Lid of a sensor tower, and base for a spinning laser head. Two a year. Origin: the tower's middle; x forward, y left.

- Tower: 180 × 214 mm, with 2 mm covers outside both ends. M4 threads at (±60, ±95).
- Head: about 3 kg, centred 200 mm up. Four M5 screws from below on a 76 mm circle, the first on x.
- Controller board: 80 × 60 mm, hung centrally beneath, with M3 fixings on 70 × 50 mm.
- Satellite receiver on top: M4 screws at (−84, 60) and (−36, 60).
- Cables: three sealing grommets for 14 mm holes, for the head's motor, its slip ring and the receiver. One 7 mm sealing bush at 46 mm radius, −20°.

Rain falls straight on it, and must not reach the board through a cable hole. Allow jolts of 2 g sideways.

The lid is a flat 4 mm sheet of 5052, cut by laser. At 184 × 214 mm it also covers the upper edges of the two end covers.

A 2 g jolt on the head makes 3 × 19.6 × 0.2 = 12 Nm. Across the 76 mm screw circle that is about 155 N at a screw. The lid's stiffness under the head is still to be tested.

The board hangs on self-clinching standoffs pressed in from above, so their 4.2 mm holes are filled. They must be of the blind kind, closed at the head: a thread that goes right through would let rain down to the board. The receiver's screws enter clinch nuts in 5.4 mm holes. I put the three grommets at (−70, −45), (−60, 16) and (−46, −46), all outside the board's outline. If a seal leaks, the water drips past the board. The bush's place is given, and lies at the board's edge. The standoffs' holes are drilled in a jig, to give them the size that their press fit needs.

The part in build123d (millimetres):

```python
"""Tower top."""

import math
from build123d import *

SHEET = 2
TIE_UP_Y = 95
GPS_AT = (-60, 60)
SENSOR_FEET = 48
TOWER_L = 180
TOWER_W = 214
TOP_T = 4
TIER_BOLT_X = 60
HEAD_BOARD_HOLES = (70, 50)
NECK_PCD = 76
NECK_LEAD_R = 46
NECK_LEAD_TURN = -20
CLEAR = {2.5: 2.9, 3: 3.4, 4: 4.5, 5: 5.5, 6: 6.6, 8: 9}
CLINCH_NUT = 5.4
CLINCH_POST = 4.2
DOWN = (Align.CENTER, Align.CENTER, Align.MAX)
CUT = Mode.SUBTRACT


def polar(r, angle):
    return r * math.cos(math.radians(angle)), r * math.sin(math.radians(angle))


def ring(pcd, count, start=0):
    return [polar(pcd / 2, start + k * 360 / count) for k in range(count)]


def grid(length, width, x=0, y=0):
    return [(x + i * length / 2, y + k * width / 2) for i in (-1, 1) for k in (-1, 1)]


def rounded(points, plane=Plane.XY):
    """The sketch of a polygon; a third number is that corner's radius."""
    face = Face(Wire.make_polygon([p[:2] for p in points]))
    for p in points:
        if len(p) == 3:
            face = face.fillet_2d(p[2], [min(face.vertices(), key=lambda v: math.dist((v.X, v.Y), p[:2]))])
    return plane * (face if face.normal_at().Z > 0 else -face)


def top(z):
    return Plane.XY.offset(z)


def holes(face, points, d, depth):
    with Locations(*[Location(face) * Pos(*p) for p in points]):
        Cylinder(d / 2, depth, align=DOWN, mode=CUT)


def block(x, y, z, r=0, mode=Mode.ADD):
    """A box between pairs of coordinates, its upright edges rounded by r."""
    corners = [(x[0], y[0]), (x[1], y[0]), (x[1], y[1]), (x[0], y[1])]
    extrude(rounded([(*c, r) if r else c for c in corners], top(z[0])), z[1] - z[0], mode=mode)


def both(half):
    return -half, half


SENSOR_HOLES = ring(SENSOR_FEET, 2, 90)


def make_plate(x, y, t, bolts, d=CLEAR[5], r=3):
    with BuildPart() as plate:
        block(x, y, (0, t), r)
        if bolts:
            holes(top(t), bolts, d, t)
    return plate.part


TOP_GROMMET, GPS_GROMMET, RING_GROMMET, NECK_LEAD = (-70, -45), (GPS_AT[0], 16), (-46, -46), polar(NECK_LEAD_R, NECK_LEAD_TURN)  # the grommets lie beside the board, the neck lead's hole at its edge
GPS_BOLTS = [(GPS_AT[0] + y, GPS_AT[1] - x) for x, y in SENSOR_HOLES]

with BuildPart() as plate:
    add(make_plate(both(TOWER_L / 2 + SHEET), both(TOWER_W / 2), TOP_T, grid(2 * TIER_BOLT_X, 2 * TIE_UP_Y), CLEAR[4]))
    holes(top(TOP_T), ring(NECK_PCD, 4), CLEAR[5], TOP_T)
    holes(top(TOP_T), grid(*HEAD_BOARD_HOLES), CLINCH_POST, TOP_T)
    holes(top(TOP_T), [TOP_GROMMET, GPS_GROMMET, RING_GROMMET], 14, TOP_T)
    holes(top(TOP_T), GPS_BOLTS, CLINCH_NUT, TOP_T)
    holes(top(TOP_T), [NECK_LEAD], 7, TOP_T)

result = plate.part
```
